One cover has two jobs on the flank of a cat toy: to close the charging socket, and to work as the on/off button. The owner opens it with a fingernail; it must stay on the toy when open and stay shut under a cat's paw.

Datum: the centre of the USB-C socket's mouth, which is upright, 8.34 high and 2.56 wide, with its contact tongue 1.7 deep. All in mm.

- The panel's recess lies in the mouth's plane, from 3.5 ahead to 9.0 behind, 10.2 high. The toy's outer curve is 0.9 above it in front and 1.9 behind, and the panel's face lies 0.35 under that curve. Round the datum, over 7 × 12.8, the panel is cut down to 0.4 above the recess for the plug's grip. In front a notch for the nail, 3.6 high and as deep as the recess, runs 1.1 further ahead.
- The panel is 1.05 thick there and may be pierced to suit you.
- The switch's plunger is 3.3 behind the datum and 1.5 inboard. It needs 2.2 N over 0.2 mm.
- The main board's edge is 1.2 inboard, from 1.6 to 2.6 behind the datum. The nub must pass behind it.

Yearly need: 200,000.

A cover that bends, grips and presses a switch wants rubber, so it is pressed in silicone of 70 Shore A. The undercuts strip from the mould.

A 0.8 mm skin on a 0.9 mm rim is hollow behind, so a finger can bow it until a nub, 0.2 mm off the plunger at rest, pushes the switch. Two pegs of 2.76 mm enter the 2.56 mm mouth and grip it by squeeze. They are 1.4 mm long and stop short of the contact tongue. A tongue with a 0.45 mm bead hooks behind the panel in front, next to a 0.5 mm gap for the nail. That gap ends at the edge of the tongue's hole, with no rim between them, so the flap keeps fluff out of the socket but not water.

At the rear a tether of 1.7 × 4 mm passes through the panel and keeps the flap on the toy. Its foot is 0.5 mm larger all round, with a 30° cone and a flat tab to draw it through. The flap folds beside it, where the hollow runs out through the rim.

CAD program (CadQuery, mm):

```python
"""Flap. A skin on a rim, hinged on a broad tether. A beaded tongue and two pegs hold it shut, and a finger bows it until its nub presses the switch.

The origin is the toy's: its nose points to -x, this flank to -y, and z is up. The centre of the socket's mouth is at (-28.83, -18, 15.4). The egg is the toy's body."""

import math
import cadquery as cq

EGG_X, AXLE_Z = -14, 17.5
NOSE, RUMP, CROWN, KEEL, FLANK = 39.4, 34.5, 24, 15.5, 20  # from the egg's centre
FULLNESS = {"brow": 1.85, "back": 2.05, "chin": 2.5, "seat": 2.6, "across": 2.65}  # 2 is an ellipse
GAP = 0.1  # between mouldings that sit in each other
FLAP_Z, FLAP_SEAT, FLAP_PROUD, FLAP_FOLD = 15.4, 18, 0.2, -24.2
FLAP_HALF = [(-19.8, 0), (-21.3, 1.8), (-24.3, 3.6), (-27.7, 5.1), (-30.8, 3.9), (-32.3, 0)]  # x, height over its middle
TETHER_X, TETHER, TETHER_BARB, TETHER_LAND, TETHER_CONE, PULL_L = -22.4, (1.7, 4), 0.5, 1.2, 30, 4  # the stem's section, its foot, and the flat tab that it is drawn in by
LATCH_X, LATCH_T, LATCH_W, LATCH_BEAD = -31.7, 1, 3, 0.45  # the tongue that hooks behind the panel
HINGE_W = 1.4
NAIL_GAP = 0.5
NUB = (1.2, 2.2)
NUB_SHIFT = 0.2
FLAP_SKIN, FLAP_RIM, NUB_GAP, PEG_SQUEEZE, PEG_L = 0.8, 0.9, 0.2, 0.2, 1.4
BOARD_T = 1
BOARD_X = -26.2
BOARD_W = 33.6
USB_H = 3.26
USB_MOUTH = (8.34, 2.56)
SWITCH_Y = 14.4
SWITCH_H = 1.35
SWITCH_REACH = 2.1
SIDES = {"left": -1, "right": 1}
USB_X, SWITCH_X = BOARD_X - BOARD_T - USB_H / 2, BOARD_X + SWITCH_H / 2


def quarter(behind, above, depth):
    """Half length, half height and fullness of one quarter of the side outline."""
    name = ("back" if behind else "brow") if above else ("seat" if behind else "chin")
    return (RUMP if behind else NOSE) - depth, (CROWN if above else KEEL) - depth, FULLNESS[name]


def oval(angle, fullness):
    c, s = math.cos(math.radians(angle)), math.sin(math.radians(angle))
    r = (abs(c) ** fullness + abs(s) ** fullness) ** (-1 / fullness)
    return r * c, r * s


def egg(depth=0.0):
    """The skin, or what lies so deep under it: the side outline, lofted from flank to flank."""
    side = []
    for angle in range(-90, 270, 10):
        a, b, n = quarter(angle < 90, 0 < angle < 180, depth)
        c, s = oval(angle, n)
        side.append((a * c, b * s))
    sections = []
    for angle in range(-80, 81, 10):
        size, y = oval(angle, FULLNESS["across"])
        points = [cq.Vector(EGG_X + x * size, y * (FLANK - depth), AXLE_Z + z * size) for x, z in side]
        sections.append(cq.Wire.assembleEdges([cq.Edge.makeSpline(points, periodic=True)]))
    return cq.Solid.makeLoft(sections)


def outline(points, grow=0.0):
    """The points of a smooth closed outline, larger by grow all round."""
    turn = sum(a[0] * b[1] - a[1] * b[0] for a, b in zip(points, points[1:] + points[:1]))
    points = [cq.Vector(*p) for p in (points if turn > 0 else points[::-1])]
    curve = cq.Edge.makeSpline(points, periodic=True)
    grown, u = [], 0.0  # the spline's parameter is the length of the chords
    for p, following in zip(points, points[1:] + points[:1]):
        q = p + curve.tangentAt(u, mode="parameter").cross(cq.Vector(0, 0, 1)) * grow
        grown.append((q.x, q.y))
        u += (following - p).Length
    return grown


def across(points, y0, y1):
    """A smooth outline in x and z, drawn out from y0 to y1."""
    return cq.Workplane("XZ", origin=(0, y0, 0)).spline(points, periodic=True, makeWire=True).extrude(y0 - y1)


def flap_face(grow):
    return outline([(x, FLAP_Z + h) for x, h in FLAP_HALF] + [(x, FLAP_Z - h) for x, h in FLAP_HALF[-2:0:-1]], grow)


def slab(x0, x1, y0, y1, z0, z1):
    return (
        cq.Workplane("XY")
        .box(abs(x1 - x0), abs(y1 - y0), abs(z1 - z0), centered=False)
        .translate((min(x0, x1), min(y0, y1), min(z0, z1)))
    )


def flap_hollow(more=0.0):
    """The room under the flap's skin. It runs out through the rim at the hinge."""
    return (
        across(flap_face(more - FLAP_RIM), 1 - FLAP_SEAT, -30)
        .union(slab(FLAP_FOLD - HINGE_W / 2 - more, 0, 1 - FLAP_SEAT, -30, FLAP_Z - 6, FLAP_Z + 6))
        .cut(slab(FLAP_FOLD + HINGE_W / 2 + more, 1, 0, -31, 0, 30))
        .intersect(cq.Workplane(obj=egg(FLAP_SKIN - FLAP_PROUD - more)))
    )


def tether_section(z, grow):
    """The stem's section at height z, larger by grow all round."""
    section = cq.Sketch().rect(*(size + 2 * grow for size in TETHER)).vertices().fillet(0.5 + grow)
    return cq.Workplane("XY", origin=(0, 0, z)).placeSketch(section)


peg, nub_tip = (USB_MOUTH[1] + PEG_SQUEEZE) / 2, FLAP_SEAT - SWITCH_Y - SWITCH_REACH - NUB_GAP
inward, behind = cq.Plane(origin=(0, -FLAP_SEAT, FLAP_Z), xDir=(1, 0, 0), normal=(0, 1, 0)), FLAP_SEAT - BOARD_W / 2 - 0.1

cone_z = behind + TETHER_LAND
cone_l = (TETHER_BARB + GAP) / math.tan(math.radians(TETHER_CONE))
tether = (
    tether_section(0, 0).extrude(behind)
    .union(tether_section(behind, TETHER_BARB).extrude(TETHER_LAND))
    .union(tether_section(cone_z, TETHER_BARB).extrude(cone_l, taper=TETHER_CONE))
    .union(tether_section(cone_z + cone_l, -GAP).extrude(PULL_L))
)
tether = cq.Workplane(obj=tether.val().moved(inward.location * cq.Location(cq.Vector(TETHER_X, 0, 0))))

latch = (
    cq.Workplane("XY", origin=(LATCH_X, -FLAP_SEAT, FLAP_Z))
    .polyline([
        (0, -3), (LATCH_T, -3), (LATCH_T, behind + 1.3), (0.3, behind + 1.3),
        (-LATCH_BEAD, behind + 0.4), (-LATCH_BEAD, behind), (0, behind),
    ])
    .close()
    .extrude(LATCH_W / 2, both=True)
)

# the nub widens by 3 degrees towards the skin
nub = (
    cq.Workplane(inward)
    .workplane(offset=nub_tip)
    .center(SWITCH_X + NUB_SHIFT, 0)
    .rect(*NUB)
    .workplane(offset=-4)
    .rect(*(size + 2 * 4 * math.tan(math.radians(3)) for size in NUB))
    .loft(ruled=True)
)

pegs = (
    cq.Workplane(inward)
    .workplane(offset=-3)
    .pushPoints([(USB_X, side * (USB_MOUTH[0] - USB_MOUTH[1]) / 2) for side in SIDES.values()])
    .circle(peg)
    .extrude(3 + PEG_L)
    .faces(">Y")
    .edges()
    .chamfer(0.4)
)

flap = (
    across(flap_face(0.02), -FLAP_SEAT, -30)
    .cut(flap_hollow())
    .cut(slab(LATCH_X, -40, -FLAP_SEAT, -FLAP_SEAT - NAIL_GAP, 0, 30))
    .union(tether)
    .union(latch)
    .union(nub)
    .union(pegs)
    .intersect(cq.Workplane(obj=egg(-FLAP_PROUD)))
)

result = flap
```
